The housing between a robot's elbow and its rolling forearm; 100 a year, indoors. Datum: roll axis, z forward, y up, x sideways.

- Roll reducer: flange 90 mm, seated at z = -19 from the front; pilot 66 × 4; twelve M3 on 84.
- Elbow adaptor on plane x = 60, axis y = -91, z = 0: spigot 32 × 4, six M6 on 57, one 6 mm dowel.
- Plane z = -31, behind: rear cover, M5 at (±37, 36) and (±28, -146); motor bridge, M4 at (±49, -50) and (±49, -64).
- Stop pin, 6 mm, in the front at radius 54, 155°.
- Accessory block on y = 55: M5 at x = ±20, z = -16.
- Gauge pins, 6 mm, put in only to zero the axes: the elbow's on x = 55 at y = -27, z = 0; the roll's in the front at radius 54, -145.3°, where the forearm's dog is run against it.
- Blanking screw, M5, in the side at x = 57.5, y = 0, z = -16.

In front, a collar turns from z = 16. Its dog sweeps radius 59, z = 19 to 27. The forearm starts at z = 42. Three 6 mm cable bundles enter along the elbow axis and leave rearward. Elbow torque reaches 215 N m; the forearm bends the reducer's seat with 55 N m.

Two crossing axes, a cable room and five seats make a shape for sand: an A356 casting with one core for the room, milled from the back, front, side and top.

A drum of 59 mm radius holds the reducer in a 92 mm recess, and its front stops at z = 15, 1 mm from the collar. Below it a box carries the elbow's face. The box comes forward to z = 40 for cable room, but only below y = -62, so the dog passes 3 mm above it and the forearm turns 2 mm ahead.

The wall behind the elbow's face is at least 16 mm thick, because six M6 there each carry 215 / 0.0285 / 6 = 1.26 kN. The box's front wall is 8 mm. The stop pin sits near the drum's edge, so an 18 mm boss thickens the rim round it.

The part in FreeCAD (millimetres):

```python
"""Elbow housing."""

import math
import FreeCAD as App
import Part
from FreeCAD import Vector

ELBOW_OFFSET = 91           # forearm axis above the elbow
DRAFT = 1.5                 # the usual draft of the sand castings
STOCK = 2.5                 # machining stock on their seats
PITCH = {3: 0.5, 4: 0.7, 5: 0.8, 6: 1}
LEAD_IN = 0.5
TIGHT = 0.02
MASTER = {"forearm roll": -115}
GAUGE = 6
DOWEL = (6, 16, 9)
X, Y, Z = Vector(1, 0, 0), Vector(0, 1, 0), Vector(0, 0, 1)


def hole(places, d, depth, core, drilled):
    """Tools for like holes. Each place is a point and the way out of the face."""
    tools = []
    for point, way in places:
        tool = Part.makeCylinder(d / 2, depth + 1, point - way * depth, way)
        if drilled > depth:
            tool = tool.fuse(Part.makeCylinder(core, drilled, point - way * drilled, way))
        tools.append(tool)
    return tools


def tapped(places, d, depth, blind=True):
    """Threads stand at their major diameter; a blind one has its core drilled three pitches deeper."""
    if not blind:
        return hole(places, d, depth + 0.01, 0, 0)
    return hole(places, d, depth, (d - PITCH[d]) / 2, depth + 3 * PITCH[d])


def reamed(places, d, depth):
    return hole(places, d, depth, d / 2 - 0.1, depth + 1.5)


def dowel_seat(places, pin):
    return reamed(places, pin[0] - TIGHT, pin[2])


def polar(r, angle):
    return r * math.cos(math.radians(angle)), r * math.sin(math.radians(angle))


def spots(points, z, down=False):
    return [(Vector(x, y, z), -Z if down else Z) for x, y in points]


def side_spots(points, x):
    """Places on the elbow's side, from points about the elbow's axis."""
    return [(Vector(x, v - ELBOW_OFFSET, -u), X) for u, v in points]


def ring(d, count, first=0):
    return [polar(d / 2, first + 360 * k / count) for k in range(count)]


def four(x, y, at=(0, 0)):
    return [(at[0] + i * x, at[1] + j * y) for i, j in ((1, 1), (-1, 1), (-1, -1), (1, -1))]


def angle_of(width, r):
    """The angle that half this width takes up at radius r."""
    return math.degrees(math.asin(width / 2 / r))


GEAR_FIXING = (84, 12)      # circle, count
GEAR_PILOT = 66
ELBOW_MASTER_R = 64
ADAPTOR_PILOT = 32
ELBOW_BOLTS, ELBOW_DOWEL = ring(57, 6, 30), ring(57, 1, 180)
DRUM_R = 59
DRUM_Z = 15
SEAM_Z = -31
BOX_HALF = 60
BOX_Y = (-151, -36)
BOX_FRONT = 40
BOX_STEP = -62
ROLL_SEAT, DRUM_RECESS, BOX_ROOM = -19, 92, (44, -141, -58, 32)
ROLL_BRIDGE_SCREWS = four(49, 7, (0, -57))
DRUM_SCREWS = [(-37, 36), (37, 36)]
BOX_SCREWS = [(-28, -146), (28, -146)]
SERVICE, SERVICE_Y, SERVICE_Z, SERVICE_PITCH = (57, 20, 17), 55, -16, 20     # the drilled block on the drum
ROLL_DOG_ANGLE = -25
ROLL_BLADE = 4
ROLL_STOP_R, ROLL_PIN, ROLL_PAD, ROLL_BOSS_D = 54, (6, 24), (10.5, 12.5, 12), 18
ROLL_STOP = polar(ROLL_STOP_R, ROLL_DOG_ANGLE + 180)
ROLL_MASTER = polar(ROLL_STOP_R, ROLL_DOG_ANGLE + MASTER["forearm roll"] - angle_of(GAUGE + ROLL_BLADE, ROLL_STOP_R))
MASTER_SPOT, MASTER_SPOT_Z = 11, 55                 # a spot face round the elbow's gauge hole
PLUG = Vector(DRUM_R - 1.5, 0, SERVICE_Z)
HOUSING_HOLES = {
    "roll master": reamed(spots([ROLL_MASTER], DRUM_Z), GAUGE, 10),
    "elbow master": reamed(side_spots([(0, ELBOW_MASTER_R)], MASTER_SPOT_Z), GAUGE, 8),
    "dowel": dowel_seat(side_spots(ELBOW_DOWEL, BOX_HALF), DOWEL),
    "gear": tapped(spots(ring(*GEAR_FIXING), ROLL_SEAT), 3, ROLL_SEAT - SEAM_Z, False),
    "stop": reamed(spots([ROLL_STOP], DRUM_Z), ROLL_PIN[0] - TIGHT, ROLL_PIN[1] - ROLL_PAD[2]),
    "bridge": tapped(spots(ROLL_BRIDGE_SCREWS, SEAM_Z, True), 4, 11),
    "tail": tapped(spots(DRUM_SCREWS + BOX_SCREWS, SEAM_Z, True), 5, 11),
    "adaptor": tapped(side_spots(ELBOW_BOLTS, BOX_HALF), 6, 13.5),
    "service": tapped([(Vector(x, SERVICE_Y, SERVICE_Z), Y) for x in (-SERVICE_PITCH, SERVICE_PITCH)], 5, 8.5),
    "plug": tapped([(PLUG, X)], 5, 12.5, False)}


def slab(x0, x1, y0, y1, r):
    """The corner arcs of a rounded rectangle: centre, radius, first and last angle of the outward normal."""
    return [((x1 - r, y0 + r), r, -90, 0), ((x1 - r, y1 - r), r, 0, 90),
            ((x0 + r, y1 - r), r, 90, 180), ((x0 + r, y0 + r), r, 180, 270)]


def outline(arcs, z, inset=0):
    """A closed wire of arcs joined by tangent lines. A hollow arc has a negative radius."""
    runs = []
    for (x, y), r, first, last in arcs:
        runs.append([Vector(x, y, z) + Vector(*polar(r - inset, a), 0) for a in (first, (first + last) / 2, last)])
    edges = []
    for run, following in zip(runs, runs[1:] + runs[:1]):
        edges.append(Part.Arc(*run).toShape())
        if run[2].distanceToPoint(following[0]) > 1e-6:
            edges.append(Part.LineSegment(run[2], following[0]).toShape())
    return Part.Wire(edges)


def prism(arcs, z0, z1, draft, edge=0):
    """The outline from z0 to z1. It narrows toward z1; edge rounds that end."""
    inset = (z1 - z0) * math.tan(math.radians(draft))
    solid = Part.makeLoft([outline(arcs, z0), outline(arcs, z1, inset)], True, True)
    if edge:
        solid = solid.makeFillet(edge, [e for e in solid.Edges if abs(e.CenterOfMass.z - z1) < 0.01])
    return solid


def seat(d, mouth, way, depth):
    """A bore from its mouth, with a lead-in. It opens along way."""
    lead = Part.makeCone(d / 2, d / 2 + 2 * LEAD_IN, 2 * LEAD_IN, mouth - way * LEAD_IN, way)
    return lead.fuse(Part.makeCylinder(d / 2, depth - LEAD_IN, mouth - way * depth, way))


def flank(half, r=12):
    """The shoulder's and the waist's fillet centres on the +X side, with the normals' angles on the slope and on the drum."""
    corner = Vector(half, BOX_Y[1], 0)
    along = Vector(*polar(DRUM_R, -20), 0) - corner
    along.normalize()
    out = Vector(along.y, -along.x, 0)
    shoulder = corner - (X + out) * (r / (1 + out.x))
    reach = corner.dot(out) + r
    waist = out * reach - along * math.sqrt((DRUM_R + r) ** 2 - reach ** 2)
    return shoulder, waist, math.degrees(math.atan2(out.y, out.x)), math.degrees(math.atan2(waist.y, waist.x))


def elbow_outline(stock=0):
    """The drum on its box, seen from the front."""
    low = BOX_Y[0]
    shoulder, waist, slope, meet = flank(BOX_HALF + stock)
    shoulder_l, waist_l, slope_l, meet_l = flank(BOX_HALF)
    return [
        ((BOX_HALF + stock - 14, low + 14), 14, -90, 0),
        ((shoulder.x, shoulder.y), 12, 0, slope),
        ((waist.x, waist.y), -12, slope, meet),
        ((0, 0), DRUM_R, meet, 180 - meet_l),
        ((-waist_l.x, waist_l.y), -12, 180 - meet_l, 180 - slope_l),
        ((-shoulder_l.x, shoulder_l.y), 12, 180 - slope_l, 180),
        ((-BOX_HALF + 14, low + 14), 14, 180, 270)]


def housing_casting():
    back, (half, low, high, front) = SEAM_Z - STOCK, BOX_ROOM
    height = DRUM_Z + STOCK - back
    body = prism(elbow_outline(STOCK + 1), back, DRUM_Z + STOCK, 1)
    boss = Part.makeCone(ROLL_BOSS_D / 2, ROLL_BOSS_D / 2 - height * math.tan(math.radians(1)), height, Vector(*ROLL_STOP, back))
    box = prism(slab(-BOX_HALF + 0.5, BOX_HALF + STOCK + 0.5, BOX_Y[0] + 0.5, BOX_STEP, 13.5), back, BOX_FRONT, 1, edge=8)
    body = body.fuse(boss).fuse(box).removeSplitter()
    body = body.cut(prism(slab(-half, half, low, high, 10), back, DRUM_Z - 8, DRAFT, edge=4))
    return body.cut(prism(slab(-half + 1.5, half - 1.5, low + 1.5, BOX_STEP - 9, 10), DRUM_Z - 15, front, DRAFT, edge=4))


housing = housing_casting()

# Machines the stock off the seats
deep = 3 * STOCK
housing = housing.cut(Part.makeBox(1200, 1200, deep, Vector(-600, -600, SEAM_Z - deep)))
housing = housing.cut(Part.makeBox(160, 80 - BOX_STEP - 0.5, deep, Vector(-80, BOX_STEP + 0.5, DRUM_Z)))
housing = housing.cut(Part.makeBox(deep, 1200, 1200, Vector(BOX_HALF, -600, -600)))
housing = housing.cut(Part.makeBox(80, deep, SERVICE[1] + 1, Vector(-40, SERVICE_Y, SERVICE_Z - SERVICE[1] / 2 - 0.5)))

housing = housing.cut(Part.makeCylinder(DRUM_RECESS / 2, DRUM_Z - ROLL_SEAT, Vector(0, 0, ROLL_SEAT)))
housing = housing.cut(Part.makeCylinder(6, 5, PLUG, X))
housing = housing.cut(Part.makeCylinder(MASTER_SPOT / 2, BOX_HALF - MASTER_SPOT_Z, Vector(MASTER_SPOT_Z, ELBOW_MASTER_R - ELBOW_OFFSET, 0), X))
housing = housing.cut(seat(GEAR_PILOT, Vector(0, 0, ROLL_SEAT), Z, ROLL_SEAT - SEAM_Z))
housing = housing.cut(seat(ADAPTOR_PILOT, Vector(BOX_HALF, -ELBOW_OFFSET, 0), X, BOX_HALF - BOX_ROOM[0] + 5))
for tools in HOUSING_HOLES.values():
    for tool in tools:
        housing = housing.cut(tool)

result = housing.removeSplitter()
Part.show(result)
```
